We need the front plate of a two-lens thermal camera, 200 a year. It closes the housing, holds two windows and carries the optics, so that both lenses keep their aim.

Take the middle of the housing's front end as datum. The housing is 100 by 66 mm with 27 mm corners, and has M3 threads at 39 to each side, 21 above and below. The windows are discs 32 by 2 mm, centred 22 to each side: one of germanium, one of glass. The larger lens is 26 mm across and reaches 3 mm forward of the housing's end.

The optics hang behind the plate on four standoffs with M3 studs 6 long, at 8 to each side, 19 above and below. The front may be knocked with 50 N, and a lens 0.5 kg heavier may come later. It is wiped with disinfectant, so the windows must be sealed and shielded from scratches.

Lenses that must keep their aim want a stiff plate with a true back face, so I mill it from 10 mm aluminium 6061. The 50 N knock hardly stresses it; the thickness comes from the depth of its holes.

Each window sits in a recess 32.2 mm wide and 3 deep, glued on a ledge 2.1 mm wide. The disc then lies 1 mm below the front, out of the way of scratches. The opening behind it is 28 mm, so the larger lens enters with 1 mm all round and stays 4 mm short of the window.

The four M3 threads for the standoffs are 8 mm deep and stop short of the front, so no water gets in. The housing's screws sit in 3.5 mm sinks. The outline follows the housing, with a 1 mm chamfer. It is anodised.

The model, in build123d:

```python
"""Faceplate. z points forward from the housing's rear end, so the datum, the middle of its front end, lies at z = 140."""

from build123d import *

CAMERA = (100, 66, 140)
CAMERA_R = 27
CAMERA_PORTS = (78, 42)
FACE_T = 10
FACE_EDGE = 1
FACE_SINK = (6, 3.5)
LENS_X = 22
WINDOW_SEAT = (32.2, 3)
APERTURE = 28
OPTICS_POSTS = (16, 38)
UP = (0, 0, 1)
DOWN = (0, 0, -1)
SIDES = (1, -1)  # towards +x, then towards -x
BELOW = (Align.CENTER, Align.CENTER, Align.MAX)


def on(way, *points):
    """Places whose z points along way: where a screw's head bears, or a hole begins."""
    return [Plane(p, (0, way[0], 0) if way[0] else (1, 0, 0), way).location for p in points]


def along(places, by):
    return [at * Pos(0, 0, by) for at in places]


def grid(dx, dy):
    return [(x * dx / 2, y * dy / 2) for x in (-1, 1) for y in (-1, 1)]


def holes(places, d, depth):
    with Locations(*places):
        Cylinder(d / 2, depth, align=BELOW, mode=Mode.SUBTRACT)


face_screws = on(UP, *[(x, y, CAMERA[2] + FACE_T - FACE_SINK[1]) for x, y in grid(*CAMERA_PORTS)])
lenses = [Pos(s * LENS_X, 0, 0) for s in SIDES]
optics_posts = on(DOWN, *[(x, y, CAMERA[2]) for x, y in grid(*OPTICS_POSTS)])

with BuildPart() as plate:
    with BuildSketch(Plane.XY.offset(CAMERA[2])):
        RectangleRounded(*CAMERA[:2], CAMERA_R)
    extrude(amount=FACE_T)
    chamfer(plate.faces().sort_by(Axis.Z)[-1].edges(), FACE_EDGE)
    holes(along(lenses, CAMERA[2] + FACE_T), *WINDOW_SEAT)
    holes(along(lenses, CAMERA[2] + FACE_T), APERTURE, FACE_T)
    holes(along(face_screws, FACE_SINK[1]), *FACE_SINK)
    holes(face_screws, 3.4, FACE_T)
    holes(optics_posts, 3, 8)

result = plate.part
```
